Please design the outer face of the door on a lab imager, 600 a year. It covers a metal liner, which carries the hinges, the catch's strike and the seal, and has a flange to close the door's top. The flange is straight and ends 26 mm in front of the liner's face.

Datums: the liner's front face, the door's midline and the bench.

- Liner: 366 mm wide; 3.5 x 25 mm tapping screws come through its 1.5 mm sheet at ±150 mm, at heights 42, 141 and 240.
- Finger pocket: on the right, above height 192.5 and from 171.5 mm off the midline outward, the liner folds forward to 15.5 mm in front of its face. Fingers pull there from behind, so the skin must leave that side open and close the pocket's bottom.
- Housing: a toe at each side, beyond 169 mm from the midline, its top at height 22.5 with a small rib 0.8 mm high. Above, a sloping brow runs from height 276, 27 mm in front of the liner, to 263, 7 mm behind it. In front of the brow the screen's bezel hangs down to height 277, as far as 37 mm in front of the liner. The housing's front is about 370 mm wide, and the door should look flush.

The pull is at most 40 N. Gloves may be wet with buffer or ethanol.

This is a shallow box with bosses and a shaped side, so it is injection moulded in ABS V0, 3 mm thick, and painted. It is 370 mm wide to lie flush with the housing. The front bows out 10 mm in the middle.

The rim lies on the liner. The top is left open for the liner's flange. Its edge slopes with the brow and keeps about 2 mm from it, its front passes about 1 mm under the bezel, and the bottom is at 23.5 mm, just above the toes' ribs.

The liner's straight flange doesn't close the top: behind the bowed front it leaves a slot 2 mm wide at the sides and 12 mm in the middle, where wet gloves can drip into the door, and it stops short of the finger pocket. So the liner's designer is asked to cut the flange's front edge to the same bow, 2 mm behind the skin, and to carry its front 10 mm on over the pocket to 181 mm from the midline. In the middle the flange then ends 36 mm in front of the liner's face. The skin's open top has room for it there, and on the same slope it passes about 1 mm under the bezel.

Six drafted bosses take the screws. Each is cored to within about 2 mm of the outer face, since a solid root would leave a sink mark in the paint. The first 14 mm clears the screw, and the thread forms in the next 9.5 mm.

On the right, above 200 mm, the side wall stops 15.5 mm short of the liner's plane, against the folded finger pocket; below that its edge slopes back to reach the liner at 192.5 mm. A floor moulded into the skin closes the pocket's bottom, so fingers don't find the hollow inside the door. Its root is solid, and at 2.8 mm, nearly as thick as the painted front, it would leave a sink mark there. So the floor is 1.8 mm thick at the root, 60% of the skin. It has half a degree of draft, which leaves 1.3 mm at its rear edge; a full degree would leave only 0.7 mm. The model below leaves out the liner.

The part in CadQuery (millimetres):

```python
"""Door skin. The liner's front face is at x = 27 and the door's front looks to -x; y runs from the midline, with the right side at -y, and z from the bench."""

from math import radians, tan
import cadquery as cq

SIDES = (-1, 1)
PILOT = 2.8
TAPPING_CLEAR = 3.9
BOSS = 7
SKIN = 3
DRAFT = 1
SLOPE = tan(radians(DRAFT))
BROW = 276
JAMB_TOP = 263
DOOR_HALF = 185
DOOR_X = -4
DOOR_CROWN = 10
DOOR_RIM = 27
DOOR_BOTTOM = 23.5
PULL_X = 11.5
PULL_Z = 192.5

DOOR_SCREWS = [(s * 150, z) for z in (42, 141, 240) for s in SIDES]


def boss(long, d=BOSS):
    """A drafted boss, its tip at the origin."""
    return cq.Solid.makeCone(d / 2 + long * SLOPE * 0.55, d / 2, long, pnt=(0, 0, -long))


def pilot(deep, step):
    """A drafted pilot hole for a thread-forming screw; it clears the screw down to a step."""
    clear = TAPPING_CLEAR + 0.2
    return (
        cq.Workplane("XZ")
        .polyline([
            (0, -deep),
            (PILOT / 2 - (deep - step) * SLOPE * 0.55, -deep),
            (PILOT / 2, -step),
            (clear / 2 - step * SLOPE * 0.55, -step),
            (clear / 2, 0),
            (0, 0),
        ])
        .close()
        .revolve(360, (0, 0), (0, 1))
        .val()
    )


def at_screws(shape):
    """The shape at each of the door's screws, its top level with the rim."""
    return (
        cq.Workplane("YZ", origin=(DOOR_RIM, 0, 0))
        .pushPoints(DOOR_SCREWS)
        .eachpoint(lambda loc: shape.moved(loc), True)
    )


def door_body(inset=0):
    half = DOOR_HALF - inset
    front = DOOR_X + inset
    below = (
        cq.Workplane("XZ")
        .polyline([
            (-20, -1),
            (-20, DOOR_BOTTOM + inset + 0.8),
            (DOOR_RIM + 3, DOOR_BOTTOM + inset),
            (DOOR_RIM + 3, -1),
        ])
        .close()
        .extrude(200, both=True)
    )
    return (
        cq.Workplane("XY")
        .moveTo(front, 0.6 - half)
        .threePointArc((front - DOOR_CROWN, 0), (front, half - 0.6))
        .lineTo(DOOR_RIM + 2, half)
        .lineTo(DOOR_RIM + 2, -half)
        .close()
        .extrude(BROW + 10)
        .edges("|Z")
        .edges("<X")
        .fillet(4 - inset)
        .cut(below)
    )


def behind_door():
    """All that lies behind the door skin's rim: its top follows the brow, and the right side has the finger notch."""
    notch = (
        cq.Workplane("XZ", origin=(0, -175, 0))
        .polyline([(PULL_X, 300), (PULL_X, PULL_Z + 7.5), (DOOR_RIM, PULL_Z), (50, PULL_Z), (50, 300)])
        .close()
        .extrude(75)
        .edges(cq.selectors.NearestToPointSelector((PULL_X, -212.5, PULL_Z + 7.5)))
        .fillet(1)
    )
    return (
        cq.Workplane("XZ")
        .polyline([
            (-60, 400),
            (-60, BROW + 2),
            (DOOR_X - 0.5, BROW),
            (DOOR_RIM, JAMB_TOP + 0.7),
            (DOOR_RIM, -50),
            (100, -50),
            (100, 400),
        ])
        .close()
        .extrude(250, both=True)
        .union(notch)
    )


# the floor of the finger pocket, thin at its root so that it leaves no sink mark in the front
floor = (
    cq.Workplane("YZ", origin=(DOOR_X, 0, 0))
    .polyline([
        (1 - DOOR_HALF, PULL_Z - 2.2),
        (-172, PULL_Z - 2.2),
        (-172, PULL_Z - 0.4),
        (1 - DOOR_HALF, PULL_Z - 0.4),
    ])
    .close()
    .extrude(DOOR_RIM - 0.5 - DOOR_X, taper=DRAFT / 2)
    .intersect(door_body(SKIN / 2))
)

result = (
    door_body()
    .cut(door_body(SKIN))
    .cut(behind_door())
    .union(at_screws(boss(DOOR_RIM - DOOR_X + 2)))
    .cut(at_screws(pilot(DOOR_RIM - DOOR_X + 1.5, 14)))
    .union(floor)
)
```
